- **Job:** a 3D printer's heated plate is levelled by hand at three points. At each, a fixed M4 screw comes down from the plate through a spring and a sheet-steel frame. The part pulls the screw down against the spring and is turned with the fingers.
- **Datum:** the frame's underside.
- **Screw:** reaches 8.5 mm below the datum as first set; up to 6 mm more must be possible.
- **Frame:** the screw passes a slot 4.5 × 6 mm and moves about 0.5 mm along it as the plate warms. A lip of the frame stands 10 mm from the screw and reaches 14.5 mm down.
- **Load:** 70 N from the spring as first set, and about 120 N with the screw 6 mm further down; the spring also has to keep the setting.
- **Room:** 69 mm below the datum with the bed at its lowest.
- **Heat:** chamber air up to 70 °C, under a plate at 120 °C.
- **Quantity:** 1,200 a year.

The frame's lip stands only 10 mm from the screw, too close for a knob that fingers can turn. The nut therefore has a slim neck, 10 mm across and 17 mm long, and its 24 mm head begins 2.5 mm below the lip.

- **Head:** 24 mm across and 10 mm high, with a straight knurl. Turning the thread against 70 N takes about 0.2 × 70 × 4 = 56 N·mm, which is under 5 N at the rim. With the screw 6 mm further down, 120 N takes about 96 N·mm, or 8 N at the rim, which fingers still manage. One turn moves the plate by 0.7 mm, so 1 mm at the rim is about 0.01 mm.
- **Neck:** its end bears on the frame and spans the 6 mm slot with 1.5 mm to spare at each end, or 1 mm once the screw has moved. The pressure is about 70 / 41 = 1.7 MPa, and at most 120 / 41 = 2.9 MPa.
- **Thread:** M4 in a blind hole, drilled 18 mm deep and with full thread to 15 mm. The screw enters 8.5 mm at first, which leaves 6.5 mm for adjustment. A tap leaves about the last 2 mm of a hole without full thread, so a hole only 15 mm deep would leave some 4.5 mm, 1.5 mm too little.

It is turned from aluminium bar, which is unharmed by the heat under the plate; the head's end is faced in a second chucking. Fingers are not unharmed: bare metal at 70 °C burns them within seconds. The printer's instructions must therefore have the nut turned only once it has cooled to 45 °C, or with heat-proof gloves.

The model, in FreeCAD:

```python
"""Levelling nut, drawn head up. Its neck bears on z = 0, the frame's underside, and +z points down in the printer; the head has a straight knurl."""

import FreeCAD as App
import Part
from FreeCAD import Vector

THUMB_NUT_D, THUMB_NUT_L, THUMB_NUT_NECK, THUMB_NUT_TAPPED = 24, 27, (10, 17), 15  # its knurl hangs below the frame's lips
THUMB_NUT_CORE = (3.3, 18)  # the drilled hole for M4, deeper than the full thread to give the tap room
UP = Vector(0, 0, 1)


def turned(points):
    """The half section of a round piece about z, from (diameter, z) points."""
    corners = [Vector(d / 2, 0, z) for d, z in points]
    return Part.Face(Part.makePolygon(corners + corners[:1]))


def solid_of(profile):
    """The half section between the axis and an outside profile of (diameter, z) points."""
    return turned([(0, profile[0][1]), *profile, (0, profile[-1][1])])


THUMB_NUT = [(THUMB_NUT_NECK[0] - 1, 0), (THUMB_NUT_NECK[0], 0.5), THUMB_NUT_NECK, (THUMB_NUT_D - 2, THUMB_NUT_NECK[1]), (THUMB_NUT_D, THUMB_NUT_NECK[1] + 1)]
THUMB_NUT_END = [(THUMB_NUT_D - 2, THUMB_NUT_L), (THUMB_NUT_D, THUMB_NUT_L - 1)]

nut = solid_of(THUMB_NUT + THUMB_NUT_END[::-1]).revolve(Vector(0, 0, 0), UP, 360)
nut = nut.cut(Part.makeCylinder(4 / 2, THUMB_NUT_TAPPED, Vector(0, 0, 0), UP))
nut = nut.cut(Part.makeCylinder(THUMB_NUT_CORE[0] / 2, THUMB_NUT_CORE[1], Vector(0, 0, 0), UP))

result = nut
Part.show(result)
```
